Beside each outer heater card of a toaster, 3.8 mm from the card's back, a wall must send heat back to the bread and close the chamber's side. The card gives 410 W and its face averages 600 °C; the wall itself may reach about 420 °C. Floor and top are 147.4 mm apart, 0.6 and 0.8 mm thick, and both have slots 6.5 mm long at −119, 10 and 119 mm from the chamber's middle. An end wall stands at +127 mm. At the other end a removable cover at −127 mm has a flange 62 mm high, centred in height, reaching to −139.5 mm. ST2.9 screws enter it at −135 mm, 25 mm above and below mid-height, through clips 0.5 mm thick. 400,000 walls are needed a year.

At 420 °C zinc would melt, so this is bare 430 stainless. It carries little load, and 0.4 mm is enough.

I keep it a flat blank, pierced and cut in one stroke. The sheet is 258 mm long and fills the height between floor and top. Three tabs on each long edge, 6 mm wide, go through the slots and are folded over by 3 mm during assembly, so this joint needs no screws or welds in the heat. As the middle slot is 10 mm off centre, the sheet can't be fitted end for end.

At the cover's end a tongue 62 mm high runs on to −139.5 mm and laps the flange. Two 3.4 mm holes in it take the cover's screws, which go in from outside. The cover can then come off while all the tabs stay folded.

The model, in OpenSCAD:

```openscad
// Reflector, drawn lying down, with its tabs folded as after assembly.
// X runs along the chamber from its middle; Y is the height from mid-height.

$fn = 96;

SHEET = 0.4;
SCREW_CLEAR = 3.4;
// folded tabs
TAB_W = 6;
TAB_FOLD = 3;
TAB_R = 0.25;
WALL_X = 127;
FLOOR_Z = 24;
FLOOR_T = 0.6;
TOP_Z = 172;
TOP_T = 0.8;
WALL_H = TOP_Z - FLOOR_Z - FLOOR_T;
REFLECTOR_TABS = [-119, 10, 119];
COVER_LAP_X = 139.5;
COVER_LAP_H = 62;
COVER_SCREW_X = 135;
COVER_SCREW_PITCH = 50;
SIDES = [-1, 1];
CORNER_R = 1;
EPS = 0.01;

// A tab that passes through a sheet and is folded over it, grip beyond its root.
module tab(x, s, grip) {
    root = s * WALL_H / 2;
    inner = root + s * grip;
    r = TAB_R + SHEET;
    tip = SHEET / 2 - TAB_FOLD;
    bend = [inner - s * TAB_R, -TAB_R];  // centre of both bend arcs

    translate([x, 0, 0])
        rotate([90, 0, 90])
            linear_extrude(TAB_W, center = true)
                polygon(concat(
                    [[root - s * EPS, SHEET]],
                    [for (a = [90:-5:0]) bend + r * [s * cos(a), sin(a)]],
                    [[inner + s * SHEET, tip], [inner, tip]],
                    [for (a = [0:5:90]) bend + TAB_R * [s * cos(a), sin(a)]],
                    [[root - s * EPS, 0]]
                ));
}

module outline() {
    // rounds the outer and the inner corners
    offset(r = -CORNER_R)
        offset(r = 2 * CORNER_R)
            offset(delta = -CORNER_R) {
                square([2 * WALL_X + 4, WALL_H], center = true);
                // laps the end cover's flange
                translate([-COVER_LAP_X / 2, 0])
                    square([COVER_LAP_X, COVER_LAP_H], center = true);
            }
}

module reflector() {
    linear_extrude(SHEET)
        difference() {
            outline();
            for (s = SIDES)
                translate([-COVER_SCREW_X, s * COVER_SCREW_PITCH / 2])
                    circle(d = SCREW_CLEAR);
        }

    // tabs on the lower (-Y) and upper (+Y) edge
    for (x = REFLECTOR_TABS) {
        tab(x, -1, FLOOR_T);
        tab(x, 1, TOP_T);
    }
}

reflector();
```
